An exoskeleton's arm turns freely about an upright post at the shoulder blade. This piece closes the top of that pivot and turns with the arm. Forty are needed a year.
- Datum: the top face of the arm's boss, on the pivot axis, z up.
- Boss: 56 mm across, with four M3 threads 10 deep at radius 24.5, at 45° to the arm.
- Bearing: 42 mm outer ring, flush with z 0. The inner ring, 27 mm outside, is fixed to the post.
- The outer ring is not held from above by anything else, so the arm's weight hangs on this piece: 11.5 kg and a 5 kg load, 162 N.
- Standing still inside: a 26 mm washer up to z 5 and a 13 mm screw head up to z 13.
- A drive housing stands 32 mm from the axis.
- Indoor dust must stay out of the bearing.

It has two jobs: keep dust out, and press on the bearing's outer ring so that the arm cannot slide down the post. Apart from its screw holes the shape is round, so it is turned from 6061-T6 and drilled in a jig.

The flange is 56 across, flush with the boss and 4 mm clear of the drive housing. It is 4 mm thick. The bore is 34 mm with a 0.5 mm chamfer, so the face bears on the ring from about 35 mm outward and never touches the inner ring. The 162 N pulls on four M3 screws, some 40 N each, which is very little for them.

Above the flange a hat 40 mm across rises to 16 mm, with 3 mm walls and a 2 mm top. Inside it is 14 mm high, 1 mm over the fixed screw head, and it clears the washer by 4 mm all round. A 2 mm chamfer takes the edge off the top.

The part in CadQuery (millimetres):

```python
"""Pivot cap."""

import math
import cadquery as cq


def circle_of(count, radius, start=0, x=0):
    return [polar(radius, start + 360 * k / count, x) for k in range(count)]


def polar(radius, angle, x=0):
    return (x + radius * math.cos(math.radians(angle)), radius * math.sin(math.radians(angle)))


CLEAR = {3: 3.4, 4: 4.5, 5: 5.5, 6: 6.6, 8: 9}  # clearance drills, ISO 273 medium
LEAD = 0.5  # lead-in chamfer
BOSS_R = 28
CAP_SCREWS = circle_of(4, 24.5, 45)
CAP_FLANGE = 4
CAP_HIGH = 16

flange = (
    cq.Workplane("XY")
    .circle(BOSS_R)
    .extrude(CAP_FLANGE)
    .faces(">Z").edges().chamfer(LEAD)
    .faces("<Z").edges().chamfer(0.3)
)
crown = cq.Workplane("XY").circle(20).extrude(CAP_HIGH).faces(">Z").edges().chamfer(2)
bore = cq.Workplane("XY").circle(17).extrude(CAP_HIGH - 2)
screws = cq.Workplane("XY").pushPoints(CAP_SCREWS).circle(CLEAR[3] / 2).extrude(CAP_FLANGE)

result = (
    flange.union(crown)
    .cut(bore)
    .faces("<Z").edges(cq.selectors.RadiusNthSelector(0)).chamfer(LEAD)
    .cut(screws)
)
```
